Main body of a pluggable optical module; it carries everything and passes heat to a sink under it. x from the nose, z from the underside, mm.
- Cage: 18.35 wide; shoulder x 20, tip 72.4. Stop face x 68.2, recess at least 10.6 wide, 1.2 deep. Side flaps hold at x 38.6, 90 N. The host's connector starts at x 65.3; only a lip up to z 2.5 runs on under it.
- Lid seam: z 6.85, or 5.1 ahead of x 15. M1.6 screws at x 13.1 and 62.5, y ±6.35; in the flanks at x 1.6, z 3.5.
- Nose cap: its legs, 0.6 to 0.7 thick, lie flush in the flanks back to x 6.1 and down to z -2; the flank screws hold them.
- Port flange: x 10.2 to 11.3, 12.3 wide, z -1.2 to 8.2; 50 N forward. An MPO plug's sleeve comes in from the nose as far as x 3.3; room for it 12.8 x 8.4 about z 3.5.
- Ferrule back, where a fibre ribbon leaves: x 17.9, 7 x 3 about z 3.5; 11.8 N rearward. A steel pin keeper of the same outline, 0.3 thick, lies behind it, to x 18.2; two pin heads at y ±2.3 stand out to x 18.6.
- Two conductive gaskets, 5.8 wide, close round the ribbon from x 18.7 to 20.2; together they are 6 high, squeezed to 5.
- Board: underside z 5.25, 13.4 wide from x 29, 16.4 wide behind the rear screws, to x 70.7; 60 N forward.
- Two 11 x 2.8 heat pads at x 50.5, y ±5.3, reaching down to z 4.9. Between them a lens with its clip hangs under the board, 7.2 wide, down to z 1.35.
- Release strips, 0.4 thick, in both flanks, z 1.8 to 6.7, sliding 2.3; springs 1.3 across.
- 200,000 a year.

Board, fibre and port load from above, so the part is a trough, cast in hot-chamber zinc and nickel plated. At 200,000 a year a die with a slide for each flank pays; only the six screw holes are drilled and tapped.

- The floor under the board is 0.7 thick. Six ribs carry the board at z 5.25, and two pedestals rise to 4.9 so that the pads stay thin.
- Rear screw bosses, 3.2 long, stand in the board's way on purpose: notches round them take the 60 N.
- A bulkhead 2.7 thick stops the ferrule's pin keeper at x 18.2. It bears on about 0.7 at each side of the ribbon's passage: 11.8 / (2 x 0.7 x 3) = 2.8 MPa.
- The port flange drops into a groove 0.6 deep.
- Flank grooves leave 0.15 round the strips and end in the latch faces at x 38.6. Their outer edges are eased by 0.3, so that a lifted flap rides over.
- The stop recess is 11 wide and 1.5 deep, a little over the minimum.

The model, in FreeCAD:

```python
"""Shell."""

import FreeCAD as App
import Part
from FreeCAD import Vector
from math import cos, radians, tan

LENGTH, HALF, HEIGHT = 72.4, 18.35 / 2, 8.5
SHOULDER = LENGTH - 52.4
STOP_FACE, STOP_WIDTH, STOP_DEPTH = LENGTH - 4.2, 11, 1.5  # recess for the cage's tab
LATCH_FACE = STOP_FACE - 29.6  # the cage's flaps stand against it
LATCH_EASE = 0.3  # its outer edge is eased, so that a lifted flap rides over it
WALL_END = STOP_FACE - 2.9 - 0.2  # walls and the full width of the cover end 0.2 before the host's connector
LEAD_IN = 0.5  # on the corners that enter the cage first
CARD_HALF = 8.2
CARD = 1.0
CARD_BACK = HEIGHT - 2.25
CARD_FACE = CARD_BACK - CARD
NOSE, NOSE_BOTTOM, NOSE_TOP, NOSE_SEAM, SEAM = 15, -2, 10, 5.1, 6.85
COLLAR = 15.5
COLLAR_TOP = 9.3
THICK_LIP = 2.5
RELIEF, RELIEF_START, NOSE_LINE = 0.15, 46, 0.3  # the flanks ease in toward the rear, and under a line along the nose
LEG = 6.1
EDGE, CORNER, POCKET_R, FLOOR_R, PLAY, FIT, DRAFT = 0.25, 0.5, 0.7, 0.4, 0.05, 0.1, 2
CAP_INSIDE = 8.4
FINE_DRAFT = 1
TONGUE_HALF = 7.6
MOUTH_END, MOUTH_HALF, MOUTH_FLOOR, MOUTH_LEAD, MOUTH_WALL, GROOVE = 11.6, 6.4, -0.7, 0.3, 0.6, 0.6  # room for an MPO plug's sleeve
NECK_HALF, BAY, BAY_FLOOR, BULKHEAD = 4.6, 15.8, 0.4, 2.7
ROOM_HALF = 6.9
FLOOR = 0.7
RIBS, RIB, RIB_Y, RELIEVED = (32, 42.5, 58.6), 1.2, 6, 0.2  # the board lies on the ribs
BOSS, BOSS_Y, REAR_WALL = 3.2, 4.8, 1.3
SLOT_HALF, SLOT_HEIGHT, WAY_HALF, WAY_FLOOR = 2.75, 5, 2, 2.5  # pocket for two gaskets, and the ribbon's way behind it
THREAD = 1.6
PITCH = 0.35
SCREW_Y, NOSE_SCREW_X, REAR_SCREW_X, FLANK_SCREW_X, FLANK_SCREW_Z = 6.35, 13.1, 62.5, 1.6, 3.5
NOSE_SCREW = 8
REAR_SCREW = 5
TAP_DRILL, TAP_PAST, DRILL_PAST = THREAD - PITCH, 0.6, 1.2  # past the screw's tip
STRIP, STROKE, RUN = 0.4, 2.3, 0.15  # RUN is its clearance to each casting
BAND_Y, FLUSH_Y, DIP_Y, TIP_Y = 7.95, 8.9, 8, 9
BAND_BOTTOM = 4.9
ARM_Z = HEIGHT / 2
ARM_HALF = 2.45
TIP_HALF = 1.3
ARM_PATH = [(17.9, BAND_Y), (19.9, FLUSH_Y), (27.5, FLUSH_Y), (35.5, DIP_Y), (38.5, DIP_Y), (40.5, TIP_Y), (41.6, TIP_Y), (42.6, DIP_Y - FIT)]
TIP_SLOT_END = 43
LUG_X = 11.7
LUG_BOTTOM = 3.3
SPRING_SEAT = 3
PORT_X, AXIS = 9.9, 3.5
PORT_MOUTH = -6.6
PORT_FLOOR = 0.3
FLANGE = 1.1
FLANGE_WIDTH = 12.3
MT_LENGTH = 8
MT_FLANGE_WIDTH = 7
MT_FLANGE_HEIGHT = 3
PIN_HEAD = 0.4
KEEPER = 0.3
BAY_END = PORT_X + MT_LENGTH + KEEPER
LENS_X = 49.5
SIDE_PAD_X, SIDE_PAD_Y, SIDE_PAD_SIZE, SIDE_PAD = LENS_X + 1, 5.3, (11, 2.8), 0.5
PAD_SQUEEZE = 0.3
GASKET = 1.5
GASKET_END = BAY_END + PIN_HEAD + FIT + GASKET


def span(u0, u1, v0, v1, radius=0):
    """Corners of a rectangle between its four edges."""
    return [(u0, v0, radius), (u1, v0, radius), (u1, v1, radius), (u0, v1, radius)]


def outline(corners, radius=0, inset=0):
    """A wire through corners (u, v), or (u, v, radius) where one has a radius of its own; inset moves it inward."""
    clockwise = sum((b[0] - a[0]) * (b[1] + a[1]) for a, b in zip(corners, corners[1:] + corners[:1])) > 0
    corners = corners[::-1 if clockwise else 1]
    points = [Vector(c[0], c[1], 0) for c in corners]
    bends = []
    for c, before, point, after in zip(corners, points[-1:] + points[:-1], points, points[1:] + points[:1]):
        into, out = (point - before).normalize(), (after - point).normalize()
        inward = Vector(-into.y - out.y, into.x + out.x, 0)
        tip = point + inward * (inset / (1 + into.dot(out)))
        r = (*c, radius)[2]
        if r:
            r += -inset if into.cross(out).z > 0 else inset
            half_turn = into.getAngle(out) / 2
            setback = r * tan(half_turn)
            middle = tip + (out - into).normalize() * (r / cos(half_turn) - r)
            bends.append((tip - into * setback, middle, tip + out * setback))
        else:
            bends.append((tip,))
    edges = []
    for bend, following in zip(bends, bends[1:] + bends[:1]):
        if len(bend) == 3:
            edges.append(Part.Arc(*bend).toShape())
        edges.append(Part.LineSegment(bend[-1], following[0]).toShape())
    return Part.Wire(edges)


def prism(corners, z, amount, radius=0, taper=0):
    """A plan extruded from height z; a positive taper narrows it on the way."""
    wire = outline(corners, radius).translated(Vector(0, 0, z))
    if not taper:
        return Part.Face(wire).extrude(Vector(0, 0, amount))
    end = outline(corners, radius, abs(amount) * tan(radians(taper))).translated(Vector(0, 0, z + amount))
    return Part.makeLoft([wire, end], True, True)


def both_sides(corners):
    """Half a plan and its mirror image."""
    return [*corners, *[(x, -y, *r) for x, y, *r in reversed(corners)]]


def pair(solid):
    """A solid and its mirror image on the other flank."""
    return [solid, solid.mirror(Vector(0, 0, 0), Vector(0, 1, 0))]


def across(section, x, amount):
    """A section (y, z) extruded along the shell from x."""
    wire = outline(section).rotated(Vector(0, 0, 0), Vector(1, 1, 1), 120).translated(Vector(x, 0, 0))
    return Part.Face(wire).extrude(Vector(amount, 0, 0))


def pocket(plan, top, floor):
    """What a die's core leaves open: drafted walls and a rounded floor."""
    core = prism(plan, top, floor - top, POCKET_R, DRAFT)
    return core.makeFillet(FLOOR_R, [e for e in core.Edges if e.CenterOfMass.z < floor + 0.01])


def cap_inside(z):
    return CAP_INSIDE + (COLLAR_TOP - z) * tan(radians(FINE_DRAFT))


SIDES = (-1, 1)
MOUTH = both_sides([(-2, MOUTH_HALF), (MOUTH_END, MOUTH_HALF)])
FERRULE_BAY = both_sides([(MOUTH_END - 2, NECK_HALF), (BAY, NECK_HALF), (BAY, ROOM_HALF), (BAY_END - FIT, ROOM_HALF)])
ROOM_FRONT, BOSS_FRONT, BOSS_REAR = BAY_END + BULKHEAD, REAR_SCREW_X - BOSS / 2, REAR_SCREW_X + BOSS / 2
# Plan of the board's room: it narrows between the rear bosses.
ROOM = both_sides([(ROOM_FRONT, ROOM_HALF), (BOSS_FRONT, ROOM_HALF), (BOSS_FRONT, BOSS_Y), (WALL_END - REAR_WALL, BOSS_Y)])
SLOT_FLOOR = AXIS - SLOT_HEIGHT / 2
FLANGE_SEAT = (PORT_X + PORT_FLOOR, PORT_X + PORT_FLOOR + FLANGE + PLAY + FIT, -FLANGE_WIDTH / 2 - FIT, FLANGE_WIDTH / 2 + FIT, 0.2)
NOSE_SCREWS = [(NOSE_SCREW_X, s * SCREW_Y, NOSE_TOP) for s in SIDES]
REAR_SCREWS = [(REAR_SCREW_X, s * SCREW_Y, HEIGHT) for s in SIDES]
GROOVE_Y, REBATE_Y = DIP_Y - STRIP / 2 - RUN, cap_inside(NOSE_BOTTOM) - PLAY
PEDESTAL = CARD_FACE - SIDE_PAD * (1 - PAD_SQUEEZE)
LATCH_EDGE = [(LATCH_FACE, HALF - LATCH_EASE), (LATCH_FACE + 3 * LATCH_EASE, HALF)]

profile = [(0, NOSE_BOTTOM), (COLLAR, NOSE_BOTTOM), (SHOULDER, 0), (LENGTH, 0, EDGE), (LENGTH, THICK_LIP, EDGE), (WALL_END, THICK_LIP),
           (WALL_END - 0.15, SEAM), (NOSE, SEAM), (NOSE, NOSE_SEAM), (0.15, NOSE_SEAM)]
shell = prism(profile, -HALF, 2 * HALF).rotated(Vector(0, 0, 0), Vector(1, 0, 0), 90)
lead_in = prism([(LENGTH - 2 * LEAD_IN, HALF), (LENGTH, HALF - LEAD_IN), (LENGTH, HALF)], NOSE_BOTTOM, HEIGHT)
shell = shell.cut(pair(lead_in))

# chamfers along the bottom and along the lip, up to the leaning end of the wall
bottom_edges = [e for e in shell.Edges if abs(e.CenterOfMass.y) > HALF - 0.01 and e.CenterOfMass.z < 0.01 and e.Length > 1]
shell = shell.makeChamfer(EDGE, bottom_edges)
lean = EDGE * 0.15 / (SEAM - THICK_LIP)
lip_corner = Vector(WALL_END, HALF, THICK_LIP)
lip_section = Part.makePolygon([lip_corner, lip_corner + Vector(0, -EDGE, 0), lip_corner + Vector(lean, 0, -EDGE), lip_corner])
lip_chamfer = Part.Face(lip_section).extrude(Vector(LENGTH - WALL_END, 0, 0))
shell = shell.cut(pair(lip_chamfer))

# rebates for the nose cap's legs
rebate = across([(REBATE_Y, NOSE_BOTTOM), (HALF, NOSE_BOTTOM), (HALF, SEAM), (cap_inside(SEAM) - PLAY, SEAM)], 0, LEG + FIT)
shell = shell.cut(pair(rebate))

# grooves for the arms, which end in the latch faces
under = [(x - moved, y - STRIP / 2 - RUN) for (x, y), moved in zip(ARM_PATH, (0, 0, STROKE, STROKE))]
groove = prism([(NOSE, under[0][1]), *under, (LATCH_FACE, GROOVE_Y), *LATCH_EDGE, (NOSE, HALF)], ARM_Z - ARM_HALF - RUN, HEIGHT)
shell = shell.cut(pair(groove))

# slots for the release tips
tip_slot = prism(span(LATCH_FACE, TIP_SLOT_END, GROOVE_Y, HALF), ARM_Z - TIP_HALF - RUN, HEIGHT)
shell = shell.cut(pair(tip_slot))

relief = prism([(RELIEF_START, HALF), (WALL_END, HALF - RELIEF), (WALL_END, HALF)], THICK_LIP, HEIGHT)
shell = shell.cut(pair(relief))

# the cap's seam runs on down the flank
seam_line = prism(span(NOSE, NOSE + EDGE, HALF - RELIEF, HALF), NOSE_BOTTOM, HEIGHT)
shell = shell.cut(pair(seam_line))

nose_flank = prism(span(LEG, NOSE, HALF - FIT, HALF), NOSE_BOTTOM, NOSE_LINE - NOSE_BOTTOM)
shell = shell.cut(pair(nose_flank))

shell = shell.cut(prism(span(STOP_FACE, LENGTH + 1, -STOP_WIDTH / 2, STOP_WIDTH / 2, EDGE), 0, STOP_DEPTH))

shell = shell.cut(pocket(MOUTH, NOSE_SEAM, MOUTH_FLOOR))
# the plug's sleeve has the full width down to its lower edge, and a lead-in
sleeve = both_sides([(0, MOUTH_HALF + MOUTH_LEAD), (2 * MOUTH_LEAD, MOUTH_HALF), (PORT_X + PORT_MOUTH, MOUTH_HALF)])
shell = shell.cut(prism(sleeve, MOUTH_FLOOR, HEIGHT, taper=-FINE_DRAFT))
# groove for the receptacle's flange
shell = shell.cut(prism(span(*FLANGE_SEAT), MOUTH_FLOOR - GROOVE, HEIGHT))

shell = shell.cut(pocket(FERRULE_BAY, SEAM, BAY_FLOOR))
# square seat for the pin keeper; it takes the plug's thrust
keeper_seat = span(BAY, BAY_END, -MT_FLANGE_WIDTH / 2 - KEEPER, MT_FLANGE_WIDTH / 2 + KEEPER, 0.2)
shell = shell.cut(prism(keeper_seat, AXIS - MT_FLANGE_HEIGHT / 2 - FIT, HEIGHT))

shell = shell.cut(pocket(ROOM, SEAM, FLOOR))
# the board's notches take the rear bosses
notches = both_sides([(BOSS_FRONT + 1, BOSS_Y - 0.1, 0), (BOSS_REAR, BOSS_Y - 0.1), (BOSS_REAR, CARD_HALF + 0.15, 0.3), (LENGTH, CARD_HALF + 0.15)])
shell = shell.cut(prism(notches, SEAM, CARD_FACE - RELIEVED - SEAM, CORNER))

# the ribs under the board's edges
for x in RIBS:
    rib = prism(span(x - RIB / 2, x + RIB / 2, RIB_Y, ROOM_HALF + CORNER, 0.3), CARD_FACE, FLOOR / 2 - CARD_FACE, taper=-DRAFT)
    shell = shell.fuse(pair(rib))

# pedestals for the thermal pads on both sides of the lens
reach = SIDE_PAD_SIZE[0] / 2 + EDGE
pedestal = prism(span(SIDE_PAD_X - reach, SIDE_PAD_X + reach, SIDE_PAD_Y - SIDE_PAD_SIZE[1] / 2 - FIT, ROOM_HALF + CORNER, CORNER),
                 PEDESTAL, FLOOR / 2 - PEDESTAL, taper=-DRAFT)
shell = shell.fuse(pair(pedestal))

for half, floor, end in ((SLOT_HALF, SLOT_FLOOR, GASKET_END), (WAY_HALF, WAY_FLOOR, ROOM_FRONT + 1)):
    section = [(-half - 0.15, SEAM), (-half, floor, 0.3), (half, floor, 0.3), (half + 0.15, SEAM)]
    shell = shell.cut(across(section, BAY, end - BAY))

# the slider's way over the flank screws
slider_way = prism(span(0, LEG, TONGUE_HALF, REBATE_Y), NOSE_SEAM, BAND_BOTTOM - RUN - NOSE_SEAM, taper=FINE_DRAFT)
shell = shell.cut(pair(slider_way))

# spring pockets, and the slider's way past the screw bosses
for plan in (span(SPRING_SEAT, LUG_X + FIT, MOUTH_HALF + MOUTH_WALL, REBATE_Y), span(LUG_X, NOSE, TONGUE_HALF, REBATE_Y)):
    shell = shell.cut(pair(prism(plan, NOSE_SEAM, LUG_BOTTOM - RUN - NOSE_SEAM)))

for screws, length in ((NOSE_SCREWS, NOSE_SCREW), (REAR_SCREWS, REAR_SCREW)):
    for screw in screws:
        shell = shell.cut(Part.makeCylinder(THREAD / 2, length + TAP_PAST, Vector(*screw), Vector(0, 0, -1)))
        shell = shell.cut(Part.makeCylinder(TAP_DRILL / 2, length + DRILL_PAST, Vector(*screw), Vector(0, 0, -1)))
flank_screw = Part.makeCylinder(THREAD / 2, HALF - NECK_HALF, Vector(FLANK_SCREW_X, HALF, FLANK_SCREW_Z), Vector(0, -1, 0))
shell = shell.cut(pair(flank_screw))

result = shell.removeSplitter()
Part.show(result)
```
